The corners of a 52 kg reel cabinet get knocked when two people carry it into a van, and they need guards, eight to a cabinet and 960 a year. At each corner a 5 mm side plate ends 10 mm above the axis of a square bar behind it, which has an M5 thread 13 mm deep in its end. The top or bottom sheet starts 12.5 mm in from the plate's outer face and lies 2 mm proud of the plate's edge. The neighbouring side sheets leave 12.5 mm free on each side of the bar's axis along the edge, and 12.5 mm away from it. At the six corners at the cabinet's ends, the plate itself stops 12 mm past the axis on one side. Left and right corners should take the same part.

At two of the eight corners a guard has two faces to cover, and for these this is an angle with 3.5 mm walls. One leg lies on the side plate; the other wraps over its edge and reaches 12 mm inward, which stops 0.5 mm short of the top sheet. It stands 1.5 mm above that sheet, so the cap meets a door frame or a step first. The outer edge is rounded to 3 mm.

The cap is 23.6 mm wide and symmetrical about its screw, so one shape fits left and right, top and bottom. At the cabinet's ends it stops 0.2 mm short of the plate's end, so a knock from the front or back still meets bare plate there. That misses the need at six of the eight corners, which must get a cap with a third wall over the plate's end. If both its wrapped walls lie 12 mm from the screw's axis and reach 5 mm inward, they are alike, and a quarter turn fits the cap to left or right. One wall then stands 2 mm off the plate's top or bottom edge, and the sheets at the cabinet's ends still come off past the other. The remaining two corners keep this angle. The bar's own M5 screw passes through it and the plate, and no further fixing is needed. The wrapped leg keeps the cap from turning.

Nylon takes knocks without denting or chipping like paint. A mould for so small a part would take years to pay back at 960 a year, so it is printed.

The part in CadQuery (millimetres):

```python
"""Corner cap. Its origin is where the bar's axis meets the side plate's outer face, and z points outward; it wraps over the plate's edge toward +y."""

import cadquery as cq

CLEARANCE = {1.6: 1.8, 2: 2.4, 2.5: 2.9, 3: 3.4, 4: 4.5, 5: 5.5, 6: 6.6}  # ISO 273, medium
RAIL = 20
CAP_L = 24
CAP_WALL = 3.5

edge = RAIL / 2
section = [(-CAP_L / 2, 0), (edge, 0), (edge, -12), (edge + CAP_WALL, -12), (edge + CAP_WALL, CAP_WALL), (-CAP_L / 2, CAP_WALL)]

result = (
    cq.Workplane("YZ")
    .polyline(section)
    .close()
    .extrude(CAP_L / 2 - 0.2, both=True)
    .edges(">Y and >Z")
    .fillet(3)
    .faces(">Z")
    .workplane(origin=(0, 0, 0))
    .hole(CLEARANCE[5], CAP_WALL)
)
```
